- The part joins a robotic forearm to its wrist housing and holds the servo that rolls the hand.
- Datum: z up the roll axis from the elbow.
- Skin (x; y): z 212, −32 to 37; −29 to 33. z 258, −33 to 32; −29 to 32. z 303, −31 to 29; −29 to 30.
- Below: forearm shell, 3 mm thick, ends at z 215 and leaves 4 mm of depth for a spigot.
- Servo: shaft up at x −19.5, y 1.4; long axis 26° from x. Tabs rest at z 274, 54 long and 18.5 wide, holes 48 × 10. Case 40.5 × 20, from 10 behind the shaft, 27 below the tabs. Its lead leaves the shaft end, 19 below the tabs. Stall torque 1.08 N m, passed to a gear on the roll axis by a pinion of 8.25 mm pitch radius and 25° pressure angle, 12.3 to 20.6 above the tabs' seat.
- Ten tendons pass beside the servo near x 1, y −2, and press the housing down with up to 450 N.
- Housing: sits at z 274; three tabs, 12 wide, reach down to z 262, 4.6 mm inside the skin. Screws 2.5 mm, z 267, at 118°, 255° and 357°.
- 20 a year.

The tendons need the middle, so the servo stands to one side, and a corner of its tab reaches about 38 mm from the axis, past the skin. I let the skin swell into a blister there rather than widen the whole wrist.

Strength is easy. The 450 N presses on roughly 570 mm² of 3 mm wall, 0.8 MPa, and the servo's pinion is pushed aside with 1.08 / 0.00825 = 131 N, or 131 / cos 25° = 144 N along the line of the teeth, about 36 N sideways for each of its four screws. The teeth meet about 16.5 mm above the seat, so they also tip the servo over the long edge of its tabs. The two screws on the far side, 14.25 mm from that edge, are each pulled with up to 144 × 16.5 / (2 × 14.25) = 83 N, about 2 MPa on the 40 mm² of plastic round the full thread. Filament-printed ABS will do. It prints upside down on the servo's seat, which makes that face flat, with the spigot up.

The case drops into a pocket with 0.3 mm of clearance. Under each tab the cuff is solid for 10 mm to take the screws. A 4.1 mm slot leads the cable down inside the blister, and a groove lets the grommet pass.

Three flats inside the wall back the housing's tabs, with countersunk holes from outside. The spigot is 4 mm long and 0.2 mm clear of the shell; inside, the wall slopes in to the spigot's narrower bore, so that it prints without support.

The part in CadQuery (millimetres):

```python
"""Cuff."""

import math
import cadquery as cq

RUN = 0.3  # beside the servo's case and grommet, and the lead-in of its screw holes
PUSH = 0.2  # round the spigot and the countersunk heads
LEAD = 0.4
FAR = 400  # beyond any piece
PILOT_D = 2.3  # holes for thread-forming screws
PILOT_DEPTH = 10
ARM_ROWS = ((-1, -30, 56, -36, 46), (40, -38, 64, -40, 50), (80, -43, 67, -42, 52), (120, -39, 62, -39, 49),
            (165, -35, 49, -33, 40), (212, -32, 37, -29, 33), (258, -33, 32, -29, 32), (303, -31, 29, -29, 30))
ARM_FULL = 2.25
WALL, LAP = 3, 4
CUFF_Z = 215
DECK_Z = 274
FUNNEL_ROWS = ((209, -26, 32, -23, 27), (217, -26, 31, -23, 27), (231, -34, 37, -31, 35))  # inside the cuff's spigot
CASE_X, CASE_W, CASE_Z = (-10, 30.5), 20, (-27, 10)
TAB_HOLES = (48, 10)
CASE_MID = sum(CASE_X) / 2
LEAD_Z, GROMMET_D, GROMMET_L = -19, 4.6, 1  # where the lead leaves the case's end
LEAD_SLOT = 4.1  # lets the lead down between a tab's two screws
MODULE = 1.5
PINION_TEETH = 11
GEAR_TEETH = 15
PINION_BEARING = 176
SERVO_SLANT = 26
BLISTER_ROWS = ((222, -8, -12, 6), (247, -17, -13, 12.7), (DECK_Z, -19.5, -12, 12.7))  # z, x0, y0, y1 about the servo
LEAD_WAY = ((-15.8, 1), (-15.8, -24), (-8, -46))  # x, z about the servo: the floor of its lead's slot
SPARE_HOLE_D = 2.5
SPARE_HOLE_Z = 234
SPARE_HOLE_ANGLE = 170
CUFF_SCREW_Z, CUFF_SCREW_ANGLES, CUFF_LAND = 267, (255, 357, 118), 4.2
HOUSING_TAB_W = 12
HOUSING_TAB_Z = 262
CENTRE_DISTANCE = MODULE * (PINION_TEETH + GEAR_TEETH) / 2


def polar(r, angle):
    return r * math.cos(math.radians(angle)), r * math.sin(math.radians(angle))


WRIST_SERVO = cq.Plane(
    origin=(*polar(CENTRE_DISTANCE, PINION_BEARING), DECK_Z),
    xDir=(*polar(1, SERVO_SLANT), 0),
    normal=(0, 0, 1),
)


def block(x, y, z, plane="XY"):
    return (
        cq.Workplane(plane)
        .workplane(offset=min(z))
        .moveTo(sum(x) / 2, sum(y) / 2)
        .rect(abs(x[1] - x[0]), abs(y[1] - y[0]))
        .extrude(abs(z[1] - z[0]))
    )


def about_z(work, angle):
    return work.rotate((0, 0, 0), (0, 0, 1), angle)


def oval(z, x0, x1, y0, y1, full):
    """Four quarter curves; full is 2 for an ellipse, and more toward a square."""
    handle, middle = (8 * 2 ** (-1 / full) - 4) / 3, cq.Vector((x0 + x1) / 2, (y0 + y1) / 2, z)
    across, deep = cq.Vector((x1 - x0) / 2, 0, 0), cq.Vector(0, (y1 - y0) / 2, 0)
    spokes = [across, deep, across * -1, deep * -1, across]
    return cq.Wire.assembleEdges([
        cq.Edge.makeBezier([middle + a, middle + a + b * handle, middle + b + a * handle, middle + b])
        for a, b in zip(spokes, spokes[1:])
    ])


def body(rows, full, ruled=False):
    """A smooth solid along z through rows of z, x0, x1, y0, y1."""
    return cq.Solid.makeLoft([oval(*row, full) for row in rows], ruled)


def forearm(inset=0):
    return body([(z, x0 + inset, x1 - inset, y0 + inset, y1 - inset) for z, x0, x1, y0, y1 in ARM_ROWS], ARM_FULL)


def between(z0, z1):
    return block((-FAR, FAR), (-FAR, FAR), (z0, z1))


def arm_slice(inset, z0, z1):
    return cq.Workplane(obj=forearm(inset)).intersect(between(z0, z1))


def skin_seat(angle):
    """The distance from the axis to the seat of a countersunk screw just under the skin."""
    ray = cq.Edge.makeLine(cq.Vector(0, 0, CUFF_SCREW_Z), cq.Vector(*polar(FAR, angle), CUFF_SCREW_Z))
    return sum(edge.Length() for edge in ray.intersect(forearm()).Edges()) - LEAD


def countersink(seat, angle, depth, d, head):
    r = head / 2 + PUSH
    profile = [(0, head), (r, head), (r, PUSH), (d / 2, (d - head) / 2), (d / 2, -depth), (0, -depth)]
    screw = (
        cq.Workplane("XY")
        .polyline([(seat + z, radius) for radius, z in profile])
        .close()
        .revolve(360, (0, 0, 0), (1, 0, 0))
        .translate((0, 0, CUFF_SCREW_Z))
    )
    return about_z(screw, angle)


def blister(rows):
    """The swelling over the wrist servo's end."""
    sections = [
        cq.Sketch()
        .rect(-2 * x0, y1 - y0)
        .vertices()
        .fillet(4)
        .reset()
        .moved(cq.Location(cq.Vector(0, (y0 + y1) / 2, z - DECK_Z)))
        for z, x0, y0, y1 in rows
    ]
    return cq.Workplane(WRIST_SERVO).placeSketch(*sections).loft(ruled=True)


half, case = CASE_W / 2 + RUN, (CASE_X[0] - RUN, CASE_X[1] + RUN)
cuff_screws = [(skin_seat(angle), angle) for angle in CUFF_SCREW_ANGLES]

room = (
    cq.Workplane(obj=body(FUNNEL_ROWS, ARM_FULL, ruled=True))
    .union(between(FUNNEL_ROWS[-1][0], DECK_Z + 1))
    .intersect(cq.Workplane(obj=forearm(WALL)))
)
for end in ((-FAR, case[0]), (case[1], FAR)):
    room = room.cut(block(end, (-half, half), (-PILOT_DEPTH, 2), WRIST_SERVO))
# the flats inside the cuff that the housing's tabs lie on
for seat, angle in cuff_screws:
    land = block((seat - CUFF_LAND, seat), (-HOUSING_TAB_W / 3, HOUSING_TAB_W / 3), (HOUSING_TAB_Z, DECK_Z + 2))
    room = room.cut(about_z(land, angle))

lead_slot = (
    cq.Workplane("XZ")
    .polyline([*LEAD_WAY, (0, LEAD_WAY[-1][1]), (0, LEAD_WAY[0][1])])
    .close()
    .extrude(LEAD_SLOT / 2, both=True)
    .rotate((0, 0, 0), (0, 0, 1), SERVO_SLANT)
    .translate(WRIST_SERVO.origin)
)

# the groove that the servo's grommet goes down
grommet_half = GROMMET_D / 2 + RUN
grommet_way = block(
    (CASE_X[0] - GROMMET_L - RUN, 0), (-grommet_half, grommet_half), (LEAD_Z - grommet_half, 1), WRIST_SERVO
)

spare_hole = about_z(
    cq.Workplane("YZ", origin=(0, 0, SPARE_HOLE_Z)).circle(SPARE_HOLE_D / 2).extrude(FAR), SPARE_HOLE_ANGLE
)

part = (
    arm_slice(0, CUFF_Z, DECK_Z)
    .union(blister(BLISTER_ROWS))
    .union(arm_slice(WALL + PUSH, CUFF_Z - LAP, CUFF_Z))
    .cut(room)
    .cut(block(case, (-half, half), (CASE_Z[0] - 1, 1), WRIST_SERVO))
    .cut(lead_slot)
    .cut(grommet_way)
    .cut(spare_hole)
    .copyWorkplane(cq.Workplane(WRIST_SERVO))
    .center(CASE_MID, 0)
    .rarray(*TAB_HOLES, 2, 2)
    .cskHole(PILOT_D, PILOT_D + 2 * RUN, 90, PILOT_DEPTH - 1.6)
)
for seat, angle in cuff_screws:
    part = part.cut(countersink(seat, angle, CUFF_LAND + 1, 2.8, 5))

result = part
```
